Please design the floor of the drive housing on our knee exerciser. It keeps dust out from below and carries the electrics. We need 2,000 a year.

Datum: the middle of the rear cross tube's fixing row, on the tubes' underside; x runs toward the seat, z up. The ground is at z = -5.

- Fixing points: x = 0 and 694, y = ±68.
- The cross tubes are 20 high, from x = -30 to 10 and from 682 to 712, between side rails 220 apart.
- Screws above, to be reached from below: (0, ±32), (-20, ±22), (694, ±32).
- Two M6 set screws at y = ±55 are turned from below anywhere from x = 586 to 678. They reach down to z = -3.
- The cover's skirts are 161.6 apart inside and are screwed on with M4 at x = 78 and 638, z = 12.5.
- A moving bar needs the sides open above z = 51.
- The rear cover's inner face is at x = -105.8, with M4 screws at y = ±101, z = 40 and 80. Its opening for the panel is 186 wide and ends at z = 87.
- It also carries a circuit board with holes 58 apart, two M12 sockets and a 19 x 13 rocker switch.

Floor, side walls and rear panel can all come from one blank, so I fold them from 1.2 mm 5052 sheet. At 2,000 a year, laser and press brake need no die for this many holes.

The walls stand 161.6 mm apart outside, so the cover's skirts lie on them, and end at z = 51 under the moving bar. The rear floor widens to 218 mm for the panel. A 4 mm gap in x separates the walls from this wider part, so each bend ends at a free edge.

The M4 points get 5.4 mm holes for clinch nuts, as 1.2 mm sheet is too thin for a useful thread. Holes of 10 mm under the other screws let a key through, so the drive comes out with the tray in place. Two slots, 7 mm wide and 92 mm between end centres, follow the set screws. Left open, they would let dust into the drive through two openings of 99 x 7 mm, so I close each from below with a strip of soft PVC tape, 20 x 110 mm, once the screws are in. That leaves 6.5 mm to stick on along each side and 5.5 mm at each end. The screw's end stands 1.8 mm out of the floor; the tape stretches over it and stays clear of the ground. It is lifted to turn the screw, and a fresh strip goes on afterwards. The panel has 12.2 mm holes for the sockets and a 19.2 x 12.9 mm opening for the switch.

The model, in CadQuery:

```python
"""Base tray. Floor, side walls and rear panel. The floor's top is z = 0, and the rear fixing row is at x = -768.
Heights in the constants count from the ground, which is at z = -5."""

import cadquery as cq

TUBE = 25
FOOT_H = 5
FRAME_Z = FOOT_H + TUBE / 2
ACCESS_D = 10
COVER_SCREW_XS = (-690, -130)
BEARER_ROW = 10  # from the rear cross tube's middle to each row of screws
TRAY_SCREW_Y = 68
ROD_Y = 55
BLOCK_FACES = (-758, -84)
STOP_T = 12
STOP_TRAVEL = 92
STOP_SCREW_D = 6
BLOCK_SCREW_Y = 32
MOTOR_FOOT_Y = 22
BEARER_HOLES = [(x, side * y) for x, y in ((BEARER_ROW, BLOCK_SCREW_Y), (-BEARER_ROW, MOTOR_FOOT_Y)) for side in (-1, 1)]
TAIL_BEARER_ROW = -3
INNER_ROW_XS = (BLOCK_FACES[0] - BEARER_ROW, BLOCK_FACES[1] + BEARER_ROW)
BEARER_XS = (INNER_ROW_XS[0] - BEARER_ROW, INNER_ROW_XS[1] - TAIL_BEARER_ROW)
STOP_FACE = BLOCK_FACES[1] - STOP_T - STOP_TRAVEL
STOP_SCREW_X = STOP_FACE + STOP_T / 2
COVER_T = 1.2
BOX_REAR = -875
TUNNEL_HALF = 82
SLOT_Z = (56, 76)  # foot and top of the sides' openings for the moving bar
TRAY_T = 1.2
TRAY_HALF = TUNNEL_HALF - COVER_T
TRAY_WALL_X = (-756, -88)
PANEL_X, PANEL_HALF, PANEL_TOP = BOX_REAR + COVER_T, 109, 104
PANEL_SCREWS = [(y, z) for y in (-101, 101) for z in (45, 85)]
JACK_AT, SOCKET_AT, ROCKER_AT = (-78, 52), (-55, 52), (-66, 78)
PANEL_HOLE, ROCKER_HOLE = 12.2, (19.2, 12.9)  # M12 sockets and a 19 x 13 snap-in rocker
CLINCH_M4_HOLE = 5.4
STANDOFF_HOLE = 4.2
MAIN_BOARD_AT = (-835, -71)
MAIN_BOARD_PITCH = 58
SIDES = (-1, 1)

bend = 2 * TRAY_T
floor_half, wide_end = TRAY_HALF - bend, TRAY_WALL_X[0] - 4


def bent(plane, flat, wall):
    """Section of a sheet that starts along the plane's +x with its underside on y = 0, then bends up into a wall."""
    inside = bend - TRAY_T
    return (
        cq.Workplane(plane)
        .moveTo(0, 0)
        .lineTo(flat, 0)
        .tangentArcPoint((bend, bend))
        .line(0, wall)
        .line(-TRAY_T, 0)
        .line(0, -wall)
        .tangentArcPoint((-inside, -inside))
        .lineTo(0, TRAY_T)
        .close()
    )


# floor and side walls
walls = (
    bent(
        cq.Plane((TRAY_WALL_X[0], 0, -TRAY_T), xDir=(0, 1, 0), normal=(1, 0, 0)),
        floor_half,
        SLOT_Z[0] - FOOT_H - TRAY_T,
    )
    .extrude(TRAY_WALL_X[1] - TRAY_WALL_X[0])
    .mirror("XZ", union=True)
)
floor = (
    cq.Workplane("XY", origin=(wide_end, 0, 0))
    .box(INNER_ROW_XS[1] + 14 - wide_end, 2 * (floor_half - 2), TRAY_T, centered=(False, True, False))
    .translate((0, 0, -TRAY_T))
)

# wide rear end and panel
rear = bent(
    cq.Plane((wide_end, 0, -TRAY_T), xDir=(-1, 0, 0), normal=(0, 1, 0)),
    wide_end - PANEL_X - bend,
    PANEL_TOP - FOOT_H - TRAY_T,
).extrude(PANEL_HALF, both=True)

tray = walls.union(floor).union(rear)

# floor holes
tray = tray.cut(
    cq.Workplane("XY")
    .pushPoints([(x, side * TRAY_SCREW_Y) for x in INNER_ROW_XS for side in SIDES])
    .circle(3.8 / 2)
    .extrude(-TRAY_T)
)
tray = tray.cut(
    cq.Workplane("XY")
    .pushPoints(
        [(BEARER_XS[0] + x, y) for x, y in BEARER_HOLES]
        + [(INNER_ROW_XS[1], side * BLOCK_SCREW_Y) for side in SIDES]
    )
    .circle(ACCESS_D / 2)  # motor and track come out with the tray in place
    .extrude(-TRAY_T)
)
tray = tray.cut(
    cq.Workplane("XY")
    .pushPoints([(STOP_SCREW_X + STOP_TRAVEL / 2, side * ROD_Y) for side in SIDES])
    .slot2D(STOP_TRAVEL + STOP_SCREW_D + 1, STOP_SCREW_D + 1)  # the M6 set screws are turned here; tape closes the slots from below
    .extrude(-TRAY_T)
)
tray = tray.cut(
    cq.Workplane("XY", origin=(*MAIN_BOARD_AT, 0))
    .rarray(MAIN_BOARD_PITCH, MAIN_BOARD_PITCH, 2, 2)
    .circle(STANDOFF_HOLE / 2)
    .extrude(-TRAY_T)
)

# cover screws, through both side walls
tray = tray.cut(
    cq.Workplane("XZ", origin=(0, 0, FRAME_Z - FOOT_H))
    .pushPoints([(x, 0) for x in COVER_SCREW_XS])
    .circle(CLINCH_M4_HOLE / 2)
    .extrude(TUNNEL_HALF, both=True)
)

# panel openings
panel = cq.Workplane("YZ", origin=(PANEL_X, 0, -FOOT_H))
tray = (
    tray.cut(panel.pushPoints(PANEL_SCREWS).circle(CLINCH_M4_HOLE / 2).extrude(TRAY_T))
    .cut(
        cq.Workplane("YZ", origin=(PANEL_X, 0, -FOOT_H))
        .pushPoints([JACK_AT, SOCKET_AT])
        .circle(PANEL_HOLE / 2)
        .extrude(TRAY_T)
    )
    .cut(
        cq.Workplane("YZ", origin=(PANEL_X, 0, -FOOT_H))
        .center(*ROCKER_AT)
        .rect(*ROCKER_HOLE)
        .extrude(TRAY_T)
    )
)

result = tray
```
